- Pole piece in the piston of a magnetically coupled air cylinder. It gathers the field of its neighbouring magnets and sends it outward through the tube's wall.
- Datum: the axis of the piston's shaft, which is 8.0 mm in diameter.
- Ring magnets, 24 mm outside, 8.2 mm inside and 7 mm thick, press on its faces with like poles toward it. Four magnets and five of these pieces alternate, in 45 mm at most.
- The tube's bore is 25 mm. The piston's guides allow 0.05 mm of sideways play.
- A nut clamps the stack with about 3.8 kN.
- Damp air, 0 to 50 °C.
- 15,000 a year.

The piece must carry flux, so it is low-carbon steel, zinc plated against damp air. I turn it from bar and ream the bore. A blanked disc would still need bore and rim machined to run true.

It is 24.4 mm across, which leaves 0.3 mm to the tube, or 0.25 mm with the guides' play taken up. It stands 0.2 mm proud of the magnets, so they can't rub. The 8.03 mm bore centres it on the shaft within 0.015 mm.

At 2.5 mm thick, two magnet faces of 400 mm² each feed a rim of about 160 mm². A thinner piece would crowd the flux further; a thicker one lengthens the stack, which now comes to 40.5 mm. The edges are broken by only 0.2 mm, to keep the rim wide.

The model, in CadQuery:

```python
"""Inner yoke."""

import cadquery as cq

YOKE_T = 2.5
YOKE_EDGE = 0.2
INNER_YOKE_D, INNER_YOKE_BORE = 24.4, 8.03  # reamed, to run 0.3 clear of the tube

result = (
    cq.Workplane("XY")
    .circle(INNER_YOKE_D / 2)
    .circle(INNER_YOKE_BORE / 2)
    .extrude(YOKE_T)
    .edges("%CIRCLE")
    .chamfer(YOKE_EDGE)
)
```
